This housing is the shell of a robot joint and also the link to its neighbour. Heights run along the joint's axis from where the side port's axis crosses it. A 110 mm gear unit seats at −22 with twelve M4 on a 102 mm circle; its output turns in a sealed 111 mm mouth that ends at −63. A 40 x 7 mm shaft seal starts at −22. The motor's stator, 76 x 20 mm, starts at −11, and a plate sits at 16.5 on four M3, three on an 83 mm circle and one at 44 mm radius. A cap closes the rear on a plane tilted 23°, 35.5 up on the axis and highest at the port. The port's face is 74.4 mm out and takes a 106 mm spigot, 10.2 mm long, with ten radial M4. A 3 mm dowel in the spigot enters a slot in the port's end and sets its angle. A PTFE slide ring of 113.6 mm bore lies over the port's screws, and another, on the neighbour, runs on the mouth's rim. An M3 blanking screw closes a hole in the port's neck, 61 mm out. Wires cross from the rear into the port. Torque peaks at 171 N m, protection is IP54, and 12,000 are needed a year.

At 12,000 a year, with three openings that meet inside, the housing is a die casting in A380. One slide each forms the motor room, the gear room and the port, so every cast wall in them has draft and nothing undercuts.

Barrel and port share one diameter, 116 mm, and blend in arcs that widen toward the flanks, where the two cylinders meet. A 4 mm bulkhead parts gear from motor. The gear screws share 171 N m at 51 mm radius, about 280 N each, and run past the bulkhead into ribs and lugs that give 7.5 mm of thread. A drafted sleeve holds the stator, open at one side for the motor's leads.

Machining is kept to the screw holes and the seats: mouth, gear bore, seal bore, stator bore, plate face and port ring. Round the gear 3 mm of wall remains, but only 2.3 mm where the port's pocket lies behind it. The one plate screw off the circle makes the plate fit one way only. A window 36 mm wide, from −6 to 40, lets the wires into the port.

CAD program (build123d, mm):

```python
"""Large housing."""

import functools
import math
from collections import namedtuple
from build123d import *

LEAD_IN = 0.5
EDGE = 0.3
SLIP = 0.04  # off a pilot's diameter
BOND = 0.05  # play of a bonded seat
DIE_STOCK = 0.5
CORE_DRAFT = 1.2
RIB_DRAFT = 2
PITCH = {2: 0.4, 2.5: 0.45, 3: 0.5, 4: 0.7, 6: 1, 8: 1.25}
TAP_DRILL = {2: 1.6, 3: 2.5, 4: 3.3, 6: 5, 8: 6.8}
CLEARANCE = {2: 2.4, 3: 3.4, 4: 4.5, 6: 6.6, 8: 8.5}
SUNK_HEAD = {3: (5.6, 1.65), 4: (7.5, 2.2)}  # DIN 965: across, high
HEAD_SINK = 0.15
Coupling = namedtuple("Coupling", "name d spigot width screws screw_z thread length")
LARGE_COUPLING = Coupling("Large", d=116, spigot=106, width=10.6, screws=10, screw_z=5.3, thread=4, length=10)
RUNNING_GAP = 0.4
CLOCK_D = 3
CLOCK_SLOT = 4.6
LAP_ROOM = 1.4
RING_STEP = 1.2
LARGE_SIZES = dict(
    name="Large", barrel="Large", coupling=LARGE_COUPLING, r=58, mouth=-63, port=63.8, blend=28, crotch=4.5,
    rim=35.5, crown=62, crown_tilt=11, crown_round=10, cap_wall=2.2, post_r=47.5, cap_turns=(45, 135, 225, 315), riser=12, blank=(3, 5.8, 61),
    far_posts=((40, 148), (40, 212)),  # the sloping cap leaves no room for risers on this side
    wall=4.4, seat=-22, bulkhead=4, sleeve=3, lug=8, window=(36, 46), tie_z=52, mouth_bore=111, cord=2,
    frame=25, gear_d=110, gear_pcd=102, gear_screws=12, thread=4, brim=3.3, race=20.7, gear_screw=30,
    spline_d=85, spline_pcd=77, spline_w=10, teeth_d=63.5, cam_bore=26, key=(4, 8, 2.5), web=6, output_screw=12, hub_r=22, pocket_r=46,
    stator_d=76, stator_bore=55, stack=20, stack_z=-11, winding=5, magnet_over=1, stator_rim=2, rotor_bore=40, lead_slot=11,
    seal=(30, 40, 7), front=(25, 37, 7), rear=(25, 37, 7), rear_z=13, axle_d=14, axle_bore=12, steady=(17, 23, 4),
    sink_z=16.5, sink_t=3, sink_pcd=83, odd_r=44, land_r=38, board_z=23.5, board_r=51.5, notch=(39, 16), plug_r=45,
    brake_d=20, washer_d=28, clip=(19, 1.2), ring_d=37, ring_poles=16, wave_t=0.6, preload=(30.6, 36.6, 0.7), arm_root=6.5,
    rear_t=2.5, pin_r=33, disc_r=25, reader_turn=180, plate_ties=((30, 64, 50), (28, 107, 0)),
    plugs=(("motor", 26), ("window power", -30), ("window bus", -17.5), ("wrist power", 78), ("axle power", 93), ("axle bus", 107), ("encoder", 195), ("brake", 243)),
    rated=120, peak=150)  # 1.65 N m x 101 x 0.73, less 1 N m for the glide ring
JointSize = namedtuple("JointSize", LARGE_SIZES)
LARGE = JointSize(**LARGE_SIZES)
RIM_TILT = 23
TOP_CROTCH = 1
WINDOW_Z = -6
LUG_TURN = 45  # first gear screw, and the four of the heat-sink plate
WALL_RIBS = (75, 105, 255, 285)
PILOT = 1.5
WAVE_HEIGHT = 1.2
BRAKE_WAVE_HEIGHT = 2.5
BOARD_T = 1.6
RING_LIFT, RING_T = 2, 1.5  # motor encoder's ring
CARRIER_WEB = 1.2
CARRIER_RIM = 0.5
BRAKE_PLATE_T = 0.8
WASHER_T = 0.5
STAR_T = 1.5
LINING_T = 0.5
POST_H = 20
HUB_DROP = 5.7
BLANK_L, BLANK_SEAT = 6, 0.3  # the blanking screw on each port's neck; a joint's blank is its thread, spot face and x
UP = (Align.CENTER, Align.CENTER, Align.MIN)
DOWN = (Align.CENTER, Align.CENTER, Align.MAX)
Arc = namedtuple("Arc", "r z radius")


def tan(degrees):
    return math.tan(math.radians(degrees))


def polar(radius, degrees):
    return radius * math.cos(math.radians(degrees)), radius * math.sin(math.radians(degrees))


def levels(j):
    """Heights in a joint that follow from its stack of parts."""
    z = {"shoulder": j.mouth - RUNNING_GAP, "spigot": j.mouth - j.coupling.width, "race": j.seat - j.brim - j.race}
    z["spline"] = z["race"] - 1 - j.spline_w
    z["o_ring"] = j.mouth + 1.75 * j.cord
    z["bearing"] = j.rear_z + j.rear[2]
    z["preload"] = z["spline"] - j.front[2] - WAVE_HEIGHT
    z["key"] = (z["spline"] + z["race"] + 1) / 2 + EDGE
    z["board"] = j.board_z + BOARD_T
    z["ring"] = z["board"] + RING_LIFT
    z["brake"] = z["ring"] + RING_T + CARRIER_RIM
    z["carrier"] = z["brake"] - CARRIER_WEB
    z["star"] = z["brake"] + BRAKE_PLATE_T + LINING_T
    z["spring"] = z["star"] + STAR_T + LINING_T + BRAKE_PLATE_T
    z["clip"] = z["spring"] + BRAKE_WAVE_HEIGHT + WASHER_T
    z["shaft_end"] = z["clip"] + j.clip[1] + 1.2
    z["plate"] = z["board"] + POST_H
    z["hub"] = z["plate"] - HUB_DROP
    return namedtuple("Levels", z)(**z)


def sloped(height, tilt):
    """A plane through the joint's axis at that height, rising toward the side port."""
    c, s = polar(1, tilt)
    return Plane((0, 0, height), x_dir=(c, 0, s), z_dir=(-s, 0, c))


def corners(section):
    """A half section's points, with each (radius, height, chamfer) opened into two."""
    out = []
    for before, here, after in zip(section[-1:] + section[:-1], section, section[1:] + section[:1]):
        if len(here) == 2 or isinstance(here, Arc):
            out.append(here)
            continue
        for other in (before, after):
            share = here[2] / math.dist(here[:2], other[:2])
            out.append((here[0] + (other[0] - here[0]) * share, here[1] + (other[1] - here[1]) * share))
    return out


def turned(section, mode=Mode.ADD, at=Location()):
    """Revolves a half section about the z axis of at."""
    points, frame = corners(section), Plane(at)
    with BuildSketch(Plane(frame.origin, x_dir=frame.x_dir, z_dir=-frame.y_dir)) as half:
        with BuildLine():
            for a, b in zip(points[-1:] + points[:-1], points):
                if isinstance(b, Arc):
                    RadiusArc(a[:2], b[:2], b.radius)
                else:
                    Line(a[:2], b)
        make_face()
    revolve(half.sketch, Axis(frame.origin, frame.z_dir), mode=mode)


def bolt_circle(pcd, count, z=0, start=0, flip=False):
    return [Pos(*polar(pcd / 2, start + 360 * k / count), z) * Rot(180 * flip, 0, 0) for k in range(count)]


def holes(places, d, depth):
    """Holes down the z axis of each place."""
    with Locations(*places):
        Cylinder(d / 2, depth, align=DOWN, mode=Mode.SUBTRACT)


def drill_depth(thread, depth, pitches=3):
    return depth + pitches * PITCH[thread]


def tapped(places, thread, depth, pitches=3):
    holes(places, thread, depth)
    holes(places, TAP_DRILL[thread], drill_depth(thread, depth, pitches))


def ring_radius(c):
    return c.d / 2 - RING_STEP


def radial(c, frame, radius):
    return [frame * Rot(0, 0, 360 * (k + 0.5) / c.screws) * Pos(radius, 0, c.screw_z) * Rot(0, 90, 0) for k in range(c.screws)]


def countersink(thread):
    return thread + 2 * (SUNK_HEAD[thread][1] + HEAD_SINK)


def cut_ring(c, frame):
    """Faces, bores and steps a cast coupling ring."""
    far = c.d / 2 + 3
    turned([(0, -6), (far, -6), (far, c.width), (ring_radius(c), c.width), (ring_radius(c), 0),
            (c.spigot / 2, 0, EDGE), (c.spigot / 2, c.width), (0, c.width)], Mode.SUBTRACT, frame)


def ring_holes(c, frame):
    with Locations(*radial(c, frame, ring_radius(c))):
        Cylinder(CLEARANCE[c.thread] / 2, ring_radius(c) - c.spigot / 2 + 1, align=DOWN, mode=Mode.SUBTRACT)
        mouth = countersink(c.thread) / 2
        with Locations((0, 0, 0.1)):
            Cone(1, mouth + 0.1, mouth - 0.9, align=DOWN, mode=Mode.SUBTRACT)
    with Locations(frame * Pos(c.spigot / 2, 0, 0)):
        Box(c.d - c.spigot, CLOCK_D + SLIP, 2 * CLOCK_SLOT, mode=Mode.SUBTRACT)


def port_frame(j):
    return Pos(j.port + j.coupling.width, 0, 0) * Rot(0, -90, 0)


def sink_screw_places(j, z=0):
    """One stands off the circle, so that the heat-sink plate fits one way only."""
    return [Pos(*polar(j.odd_r if k == 1 else j.sink_pcd / 2, LUG_TURN + 90 * k), z) for k in range(4)]


def blank_place(j):
    return Pos(j.blank[2], 0, j.r - BLANK_SEAT)


FLIP = Rot(180, 0, 0)


def tee(j, low, high, side):
    """Barrel and side port of one diameter, blended by arcs that widen from each crotch toward the flanks."""
    r, a, q = j.r, j.blend, math.sqrt(0.5)
    crotches = ((-1, j.crotch), (1, TOP_CROTCH))
    with BuildPart() as barrel:
        with Locations(Location((0, 0, low), (0, 0, 180))):
            Cylinder(r, high - low, align=UP)
        with BuildSketch(Plane.XZ):
            Polygon((0, a), (0, -a), *[(2 * r, s * (2 * (r + c) - a)) for s, c in crotches], align=None)
        extrude(amount=2 * r, both=True, mode=Mode.SUBTRACT)
    with BuildPart() as port:
        Cylinder(r, side, rotation=(0, 90, 0), align=UP)
        below, above = [(2 * (r + c) - a, s * 2 * r) for s, c in crotches]
        with BuildSketch(Plane.XZ):
            Polygon((a, 0), below, (4 * r, -2 * r), (4 * r, 2 * r), above, align=None)
        extrude(amount=2 * r, both=True, mode=Mode.INTERSECT)
    faces = [*barrel.faces().filter_by(GeomType.CYLINDER), *barrel.faces().filter_by(Axis.Z),
             *port.faces().filter_by(GeomType.CYLINDER), *port.faces().filter_by(Axis.X)]
    for y in (-r, r):
        for s, c in crotches:
            arcs = [[(w, v, s * e), (w, v, s * w), (e, v, s * w)] for w, v, e in ((0, y, a), (r, y, r + c), (r, 0, r + c))]
            faces.append(Face.make_bezier_surface(arcs, [[1, q, 1], [q, 0.5, q], [1, q, 1]]))
        flank = [Edge.make_three_point_arc((0, y, s * a), (a - a * q, y, s * (a - a * q)), (a, y, 0)) for s, _ in crotches]
        faces.append(Face(Wire([Edge.make_line((0, y, -a), (0, y, a)), *flank])))
    return Solid(Shell(faces)).fix()


@functools.cache
def motor_room(j):
    """What the die's rear slide leaves: stator sleeve, lugs and ribs."""
    floor, top, high = j.seat + j.bulkhead, j.sink_z + DIE_STOCK, j.r + 8
    stator, wall, lean = j.stator_d / 2, j.r - j.wall, tan(CORE_DRAFT)
    shoulder, seal_top, boss = stator - j.stator_rim + 0.8, j.seat + j.seal[2], j.seal[1] / 2 + 2.5
    gear_turns = [LUG_TURN + 360 * k / j.gear_screws for k in range(j.gear_screws) if k % (j.gear_screws // 4)]
    ribs = [([LUG_TURN + 90 * k for k in range(4)], stator, j.lug + 1, top),
            (gear_turns, j.gear_pcd / 2 if j.name == "Large" else stator, j.lug, j.seat + 3.5 * j.thread)]
    if j.name == "Large":
        ribs += [([t for t in gear_turns if 30 < t % 360 < 330], stator, 3.6, j.stack_z + j.stack),
                 (WALL_RIBS, j.board_r + 1.8, 4.6, j.rim - 9)]
    with BuildPart() as room:
        turned([(0, top), (stator + j.sleeve, top), (stator + j.sleeve + lean * (top - floor), floor, 1),
                (wall, floor, 1), (wall + lean * (high - floor), high), (0, high)])
        for turns, inner, width, height in ribs:
            with BuildSketch(Plane.XY.offset(floor - 1)):
                with Locations(*[Rot(0, 0, turn) * Pos((inner + j.r) / 2, 0) for turn in turns]):
                    SlotCenterToCenter(j.r - inner, width)
            extrude(amount=height - floor + 1, taper=RIB_DRAFT, mode=Mode.SUBTRACT)
        with BuildSketch(Plane.XY.offset(j.stack_z + j.stack - 3)):  # the motor's leads leave the sleeve toward the port
            with Locations((stator + j.sleeve / 2, 0)):
                Rectangle(j.sleeve + 5, j.lead_slot)
        extrude(amount=top - j.stack_z - j.stack + 4, taper=-RIB_DRAFT)
        turned([(0, seal_top - DIE_STOCK), (boss - 4.7, seal_top - DIE_STOCK), (boss - 4.5, seal_top + 1.2), (boss, seal_top + 1.2), (boss + 0.3, floor),
                (shoulder - 0.3, floor, 1), (shoulder, j.stack_z + DIE_STOCK), (stator - 0.7, j.stack_z + DIE_STOCK), (stator - 0.15, top + 1), (0, top + 1)])
    return room.part


@functools.cache
def gear_room(j):
    """What the front slide leaves."""
    low, seat, seal = j.mouth - 2, j.seat - DIE_STOCK, j.seal[1] / 2 - DIE_STOCK
    mouth = j.gear_d / 2 - 0.1
    with BuildPart() as room:
        turned([(0, low), (mouth, low), (mouth - tan(CORE_DRAFT) * (seat - low), seat), (seal, seat), (seal - 0.3, seat + j.seal[2]), (0, seat + j.seal[2])])
    return room.part


@functools.cache
def port_room(j):
    """What the side slide leaves: the port's pocket, and the wires' window through the barrel."""
    c = j.coupling
    depth, mouth = j.port + c.width - (0.42 if j is LARGE else 0.5) * j.r, c.spigot / 2 - 0.25
    with BuildPart() as room:
        turned([(0, -2), (mouth, -2), (mouth - tan(CORE_DRAFT / 2 if j is LARGE else CORE_DRAFT) * depth, depth), (0, depth)], at=port_frame(j))
        Cylinder(j.r - (0.7 if j is LARGE else 0.2), 4 * j.r, rotation=(0, 0, 180), mode=Mode.SUBTRACT)
        with BuildSketch(Plane.YZ.offset(j.r + 1)):
            with Locations((0, WINDOW_Z + j.window[1] / 2)):
                RectangleRounded(*j.window, 5)
        extrude(amount=-(j.wall + 5), taper=3)
    return room.part


@functools.cache
def housing_casting(j):
    skin = tee(j, j.mouth - DIE_STOCK, j.r + 6, j.port + j.coupling.width + DIE_STOCK)
    rooms = motor_room(j), gear_room(j), port_room(j)
    with BuildPart() as casting:
        add(skin)
        split(bisect_by=sloped(j.rim, RIM_TILT), keep=Keep.BOTTOM)
        for room in rooms:
            add(room, mode=Mode.SUBTRACT)
    return casting.part


def gear_thread_depth(j):
    return j.gear_screw - j.brim - j.race + 1.5


def mouth_depth(j):
    return levels(j).spline + PILOT + 0.5 - j.mouth


SINK_THREAD_DEPTH = 7
j = LARGE

casting, step, far = housing_casting(j), j.mouth + mouth_depth(j), j.r + 1
lip, rebate = ring_radius(j.coupling), levels(j).shoulder + LAP_ROOM  # the slide ring runs here
with BuildPart() as housing:
    add(casting)
    turned([(0, j.mouth - 2), (far, j.mouth - 2), (far, rebate), (lip, rebate), (lip, j.mouth), (j.mouth_bore / 2, j.mouth, LEAD_IN), (j.mouth_bore / 2, step),
            (j.gear_d / 2, step), (j.gear_d / 2, j.seat), (j.seal[1] / 2, j.seat, EDGE), (j.seal[1] / 2, j.seat + j.seal[2]), (0, j.seat + j.seal[2])], Mode.SUBTRACT)
    turned([(0, j.stack_z), ((j.stator_d + BOND) / 2, j.stack_z), ((j.stator_d + BOND) / 2, j.sink_z, EDGE),
            (j.board_r, j.sink_z), (j.board_r, j.sink_z + 2), (0, j.sink_z + 2)], Mode.SUBTRACT)
    cut_ring(j.coupling, port_frame(j))
    ring_holes(j.coupling, port_frame(j))
    tapped(bolt_circle(j.gear_pcd, j.gear_screws, j.seat, LUG_TURN, flip=True), j.thread, gear_thread_depth(j))
    tapped(sink_screw_places(j, j.sink_z), 3, SINK_THREAD_DEPTH)
    holes([blank_place(j) * FLIP], j.blank[1], 3)
    holes([blank_place(j)], j.blank[0], BLANK_L)

result = housing.part
```
